Two toothed iron cores, each 11.5 mm long, sit on the shaft of a stepper motor with 200 steps a turn and a holding torque of 0.5 N m, and this sheet builds them up. The stator round them has a 26 mm bore with teeth every 7 degrees, and the radial gap should be 0.06 mm. Between the cores lies a ring magnet 24 mm across, and against their outer ends a spacer 8.2 mm across; the shaft has 5.005 mm journals and, under each core, a knurl 5.1 mm over its crests. The cores must be pressed on exactly half a tooth apart and hold together as stacks before that. A year's motors take 880,000 sheets, apart from one closing sheet for each core.

Two hundred steps from two phases call for 50 teeth. Grooves 1.05 mm wide and 0.75 mm deep leave tips of about 0.58 mm on a diameter of 25.88 mm, which gives the 0.06 mm gap. That has to be the size after grinding: stamped sheets pressed over a knurl don't run true enough for such a gap, so the cores are ground on the shaft. A sheet stamped at 25.88 mm would have no stock for this, and truing it would open the gap. So the sheet is stamped at 26 mm, which leaves 0.06 mm a side to grind off; until then the grooves are 0.81 mm deep. The closing sheet is ground along with the others, so its designer is asked for the same 26 mm outside. The groove bottoms lie on 24.4 mm, just outside the magnet, so the magnet doesn't bridge the grooves.

The sheet is stamped from 0.5 mm M400-50A. Five half-sheared dimples, 8.5 mm from the centre, press into the next sheet and make a core that can be handled whole.

The 5.03 mm bore passes the journals with 0.025 mm to spare and grips the knurl by 0.07 mm. Two 2 mm holes, 5.5 mm from the centre, take dowels in the press tool. These set the second core 3.6 degrees from the first, so one sheet serves both. The holes start 4.5 mm from the centre and stay clear of the spacer.

The model, in CadQuery:

```python
"""Rotor lamination."""

import cadquery as cq

SHEET = 0.5
BORE_D = 26
DIMPLE_D = 1.5
DIMPLE_GRIP = 0.02  # by which a dimple is wider than the pit that it is pressed into
DIMPLE_H = 0.25
AIR_GAP = 0.06
GRIND_STOCK = 0.06  # a side, ground off once the cores are on the shaft
ROTOR_TEETH = 50
ROTOR_GROOVE_W = 1.05
ROTOR_GROOVE_DEPTH = 0.75  # after grinding
ROTOR_BORE = 5.03  # passes the journals and grips the knurl
ROTOR_DIMPLES = 5
ROTOR_DIMPLE_R = 8.5
INDEX_D = 2  # two holes by which the press tool's dowels clock each core
INDEX_R = 5.5
ROTOR_D = BORE_D - 2 * AIR_GAP  # after grinding

INDEX_HOLES = [(0, side * INDEX_R) for side in (-1, 1)]

grooves = (
    cq.Workplane("XY")
    .polarArray(ROTOR_D / 2, 0, 360, ROTOR_TEETH)
    .slot2D(2 * ROTOR_GROOVE_DEPTH, ROTOR_GROOVE_W)
    .extrude(SHEET)
)
sheet = (
    cq.Workplane("XY")
    .circle(ROTOR_D / 2 + GRIND_STOCK)
    .circle(ROTOR_BORE / 2)
    .pushPoints(INDEX_HOLES)
    .circle(INDEX_D / 2)
    .extrude(SHEET)
    .cut(grooves)
)

dimples = cq.Workplane("XY").polarArray(ROTOR_DIMPLE_R, 0, 360, ROTOR_DIMPLES)
bumps = dimples.circle((DIMPLE_D + DIMPLE_GRIP) / 2).extrude(SHEET + DIMPLE_H)
pits = (
    cq.Workplane("XY")
    .polarArray(ROTOR_DIMPLE_R, 0, 360, ROTOR_DIMPLES)
    .circle(DIMPLE_D / 2)
    .extrude(DIMPLE_H)
)

result = sheet.union(bumps).cut(pits)
```
